We need the gate that shuts a wafer chamber's 50 x 480 mm port against a flat wall with 16 mm of seat all round. It works at 1e-7 mbar, is baked at 150 °C, and is exchanged with its seal while the drive stays as it is.

Heights are from the gate's middle. A stem's tongue, 39.95 mm wide and 19 thick, comes up behind it and ends 17 above. Two vented M8 screws, 6 above and 18 below, reach 12 mm into the gate. A 0.5 mm shim lies between. During the lift the wall stands 25.5 mm ahead of the tongue.

An FKM seal, 6 mm wide and 4.5 deep, is moulded onto the front rim. Its bead follows a 502 x 66 mm line, stands 2.5 proud in the middle and needs 1.5 of running gap there.

When open, the flange is 38 below and the port's edge 40 above. Load: 6.6 kN rearward. Yearly: 400.

The bead line plus the 6 mm seal band gives an outline of 508 x 72 mm. It stays on the seat, and when lowered lies nearly 4 mm below the port.

The gate is milled from 6061 plate, which keeps the moving mass low and has no casting pores. Its front stands 21 mm ahead of the tongue's seat: 25.5 - 0.5 - 2.5 - 1.5.

Each end overhangs the tongue by 254 - 20 = 234 mm, so bending grows toward the stem. The gate is therefore 40 mm thick beside the socket and tapers to 16 at the ends.

A 40 mm wide socket, open below, fits the tongue's flanks and end. A new gate then returns to the same place without dowels. The screw holes are 16.5 mm deep in 21 mm of metal, so nothing can leak through them. The seal's rebate is open to the front and the edge, which suits moulding.

The model, in OpenSCAD:

```openscad
// Gate.

$fn = 96;

GATE_L = 508;
GATE_H = 72;
GATE_R = 19;
// thick in the middle, thinner outward
GATE_FRONT = 21;
GATE_BACK = 19;
GATE_END_T = 16;
GATE_CROWN = 90;
SEAL_W = 6;
SEAL_ROOT = 4.5;
TONGUE_W = 40;
TONGUE_UP = 17;
SOCKET_R = 6;
GATE_SCREWS = [-18, 6];
GATE_TAP = 14;
GATE_CORE = 16.5;
SCREW_D = 8;
CORE_D = 6.8;
eps = 0.1;

module rounded_rectangle(l, h, r) {
    offset(r = r) square([l - 2 * r, h - 2 * r], center = true);
}

// XZ profile, extruded from y0 to y1
module extrude_y(y0, y1) {
    translate([0, y1, 0]) rotate([90, 0, 0]) linear_extrude(y1 - y0) children();
}

module drill(d, depth) {
    translate([0, 0, -depth]) cylinder(d = d, h = depth + eps);
}

module tap(d, depth, core, drilled) {
    drill(d, depth);
    drill(core, drilled);
}

module back_taper() {
    slope = (GATE_BACK + GATE_FRONT - GATE_END_T) / (GATE_L / 2 - GATE_CROWN / 2);
    rise = eps * slope;
    translate([0, 0, -GATE_H / 2 - eps])
        linear_extrude(GATE_H + 2 * eps)
            polygon([
                [GATE_CROWN / 2 - eps, GATE_BACK + rise],
                [GATE_L / 2 + eps, GATE_END_T - GATE_FRONT - rise],
                [GATE_L / 2 + eps, GATE_BACK + rise]
            ]);
}

module gate() {
    difference() {
        extrude_y(-GATE_FRONT, GATE_BACK)
            rounded_rectangle(GATE_L, GATE_H, GATE_R);

        // rebate for the seal
        extrude_y(-GATE_FRONT - eps, -GATE_FRONT + SEAL_ROOT)
            difference() {
                square([GATE_L + 2 * eps, GATE_H + 2 * eps], center = true);
                rounded_rectangle(GATE_L - 2 * SEAL_W, GATE_H - 2 * SEAL_W, GATE_R - SEAL_W);
            }

        // the back tapers
        back_taper();
        mirror([1, 0, 0]) back_taper();

        // socket for the tongue
        extrude_y(0, GATE_BACK + eps)
            translate([0, TONGUE_UP - GATE_H / 2])
                rounded_rectangle(TONGUE_W, GATE_H, SOCKET_R);

        for (z = GATE_SCREWS)
            translate([0, 0, z]) rotate([-90, 0, 0])
                tap(SCREW_D, GATE_TAP, CORE_D, GATE_CORE);
    }
}

gate();
```
